Nine blades of a lens iris are swung by one turning ring, which a lever drives. In mm; heights forward from the floor the ring slides on, angles anticlockwise from the front, iris shut.

- Bearing: a polycarbonate disc, 25.5 across and 1.0 tall. Allow 0.3 of play on the diameter. The chamber is 35.6 across, but the ring goes in from the front through a mouth of 32.8.
- Blades pivot at radius 13.8, every 40° from 0°, in 1.24 holes. They lie between 1.0 and 2.05; grooves above end at 2.4.
- Lever finger at 180°: 2.0 wide, radius 15.3 to 16.1. It turns the ring 18° and slides 5.1 lengthwise as the lens focuses. The lever's plate comes within 3.7 behind the floor's face.
- The floor is 1.0 thick, with a 2.4 wide slot at radius 15.3 whose end stops the ring shut. A second slot, 3.0 wide at radius 14.6 with its end centres at 329° and 354°, lets the spring post through.
- Return spring: 0.39 N, hook 1.2 inside, at radius 14.6, 330°, 2.0 behind the floor's face. Its other end is on a post of the bearing at radius 11.6, 288°.
- 20,000 a year, unlubricated.

Dry sliding on polycarbonate at a fraction of a newton suits acetal, and moulding forms the pins, fork and spring post together. The ring is 25.8 mm inside, 32.6 mm outside and 1.0 mm thick. Nine 1.2 mm pins reach 2.3 mm, into the grooves, so the blades stay on.

The fork hangs through the floor's slot to 2.5 mm behind its face, 1.2 mm clear of the lever's plate. Its channel is 2.1 mm wide and open outwards, with a 0.8 mm wall inside that joins the two flanks. It runs up through the ring, which gives the finger 2.5 mm of straight guidance, and its mouth flares to 3.1 mm so that the finger finds it at assembly. The fork's end also meets the end of the slot as the shut stop.

The spring hooks on an eight-sided 1 mm post with a lip. A window above the lip lets the mould open straight.

The part in FreeCAD (millimetres):

```python
"""Iris ring. z runs forward, and z = 0 lies 0.9 in front of the floor's face, which is at z = -0.9."""

import math
import FreeCAD as App
import Part
from FreeCAD import Vector

CARRIER_FLOOR = (-1.9, -0.9)
BLADES = 9
PIVOT_R = 13.8
PIVOT_D = 1.2
PIN_TOP = 1.4
IRIS_TOP = 0.1
IRIS_RING_R = (12.9, 16.3)
FORK_AT = 180
FORK_R = 15.3
FORK_W = 2
FORK_ARC = 11
FORK_END = -3.4
FORK_PLAY = 0.1
FLARE = 0.5
POSTS = ((11.6, 288), (14.6, 330))
POST_W = 1
POST_LIP = 1
IRIS_WIRE = 0.15
IRIS_SPRING_Z = -2.9
POST_CHAMFER = 0.3
PIN_CHAMFER = 0.15
LEVER_T = 0.8
FINGER_X = 16.1
FINGER_W = 2


def polar(r, angle, z=0):
    return Vector(r * math.cos(math.radians(angle)), r * math.sin(math.radians(angle)), z)


def prism(points, direction):
    return Part.Face(Part.makePolygon(points + points[:1])).extrude(direction)


def arc_slot(r, angles, width, z0, z1):
    start, end = angles
    middle = (start + end) / 2
    inner, outer = r - width / 2, r + width / 2
    end_cap = polar(r, end, z0) + polar(width / 2, end + 90)
    start_cap = polar(r, start, z0) + polar(width / 2, start - 90)
    arcs = [
        Part.Arc(polar(outer, start, z0), polar(outer, middle, z0), polar(outer, end, z0)),
        Part.Arc(polar(outer, end, z0), end_cap, polar(inner, end, z0)),
        Part.Arc(polar(inner, end, z0), polar(inner, middle, z0), polar(inner, start, z0)),
        Part.Arc(polar(inner, start, z0), start_cap, polar(outer, start, z0)),
    ]
    wire = Part.Wire([arc.toShape() for arc in arcs])
    return Part.Face(wire).extrude(Vector(0, 0, z1 - z0))


FORK_ENDS = (FORK_AT - FORK_ARC / 2, FORK_AT + FORK_ARC / 2)
BASE_XY, RING_XY = [polar(*post) for post in POSTS]
LIP_Z = IRIS_SPRING_Z - IRIS_WIRE


def post_level(z):
    """A placement on the ring's post, with x pointing away from the post at the spring's other end."""
    return App.Placement(
        RING_XY + Vector(0, 0, z), App.Rotation(Vector(1, 0, 0), RING_XY - BASE_XY)
    )


def spring_post():
    """A post with a lip, which keeps the spring's hook on."""
    stem = Part.makeBox(
        POST_W, POST_W, CARRIER_FLOOR[1] - LIP_Z + POST_LIP, Vector(-POST_W / 2, -POST_W / 2, 0)
    )
    upright = [edge for edge in stem.Edges if edge.BoundBox.ZLength > POST_W]
    stem = stem.makeChamfer(POST_CHAMFER, upright)
    lip = Part.makeBox(POST_W / 2 + POST_LIP, POST_W, POST_LIP, Vector(0, -POST_W / 2, 0))
    post = stem.fuse(lip)
    post.Placement = post_level(LIP_Z - POST_LIP)
    return post


def post_window():
    """The window through which the lip and the post's back are moulded."""
    half = POST_W / 2
    side = [(half, half - POST_CHAMFER), (half - POST_CHAMFER, half), (half + POST_LIP, half)]
    points = [Vector(x, -y, 0) for x, y in side] + [Vector(x, y, 0) for x, y in side[::-1]]
    window = prism(points, Vector(0, 0, IRIS_TOP - LIP_Z))
    window.Placement = post_level(LIP_Z)
    return window


half = (FINGER_W + FORK_PLAY) / 2

pins = []
for i in range(BLADES):
    angle = i * 360 / BLADES
    shank = Part.makeCylinder(
        PIVOT_D / 2, PIN_TOP - PIN_CHAMFER - IRIS_TOP, polar(PIVOT_R, angle, IRIS_TOP)
    )
    tip = Part.makeCone(
        PIVOT_D / 2,
        PIVOT_D / 2 - PIN_CHAMFER,
        PIN_CHAMFER,
        polar(PIVOT_R, angle, PIN_TOP - PIN_CHAMFER),
    )
    pins.append(shank.fuse(tip))

# the finger slides in this channel as the lens focuses; its mouth is flared
channel_x = LEVER_T + 0.2 - FINGER_X
channel_y = FORK_PLAY / 2  # the spring keeps one flank on the finger
channel = prism(
    [
        Vector(channel_x, channel_y + y, z)
        for y, z in [
            (-half - FLARE, FORK_END), (half + FLARE, FORK_END), (half, FORK_END + 2 * FLARE),
            (half, IRIS_TOP), (-half, IRIS_TOP), (-half, FORK_END + 2 * FLARE),
        ]
    ],
    Vector(-FORK_W, 0, 0),
)

floor = Vector(0, 0, CARRIER_FLOOR[1])
thickness = IRIS_TOP - CARRIER_FLOOR[1]
ring = Part.makeCylinder(IRIS_RING_R[1], thickness, floor)
ring = ring.cut(Part.makeCylinder(IRIS_RING_R[0], thickness, floor))
fork = arc_slot(FORK_R, FORK_ENDS, FORK_W, FORK_END, CARRIER_FLOOR[1])
ring = ring.multiFuse(pins + [fork])
ring = ring.cut(channel).fuse(spring_post()).cut(post_window())

result = ring.removeSplitter()
Part.show(result)
```
